Please design the sheet for the top yoke of a three-phase choke. Stacked 31.5 mm thick, it closes the magnetic path over three limbs, each 30 mm wide, at 60 mm pitch. The outer limbs' outside faces are 150 mm apart.

Take the middle limb's axis and the yoke's underside as datums. The underside lies flat on a spacer strip, 145 mm long and 26 mm wide. On top, an M6 earth stud with a 12 mm collar is welded 62 mm from the axis, with a 1.5 mm fillet round it, and a flat label covers the middle.

Peak flux is 1.1 mWb at 50 to 60 Hz. The sheets must become one block, since loose ones would buzz. The yoke may rise 35 mm at most. We build 10,000 cores a year.

The yoke carries a limb's full flux, so I make it as deep as the limbs are wide: a plain bar of 150 x 30 mm. With 917 mm² of steel at 97% fill, 1.1 mWb gives 1.2 T. The material is 0.5 mm M400-50A electrical steel, coated against eddy currents between sheets and blanked from strip.

The stack is held by weld seams across its edges. One runs in a half-round groove of 1.5 mm radius at the middle of the top, where the bead stays below the label. Others run over the top corners, which have a 5 mm radius. These seams all lie at the top, so resin must also bond the sheets face to face, or their lower edges could still buzz.

That radius still leaves the top flat out to 70 mm from the axis. The stud's collar ends at 68 mm, so its 1.5 mm fillet also lands on the flat. The lower corners have only 0.5 mm radii, which keeps the underside flat over 149 mm, past both ends of the 145 mm spacer.

CAD program (CadQuery, mm):

```python
"""I sheet."""

import cadquery as cq

LIMB = 30
PITCH = 60
CORE_R = 5
SHEET_T = 0.5
GROOVE_R, PUNCH_R = 1.5, 0.5
CORE_L = 2 * PITCH + LIMB

# groove for the stack's weld
groove = cq.Workplane("XY").moveTo(0, LIMB).circle(GROOVE_R).extrude(SHEET_T)

sheet = (
    cq.Workplane("XY")
    .box(CORE_L, LIMB, SHEET_T, centered=(True, False, False))
    .edges("|Z and >Y")
    .fillet(CORE_R)
    .edges("|Z and <Y")
    .fillet(PUNCH_R)
    .cut(groove)
)

result = sheet
```
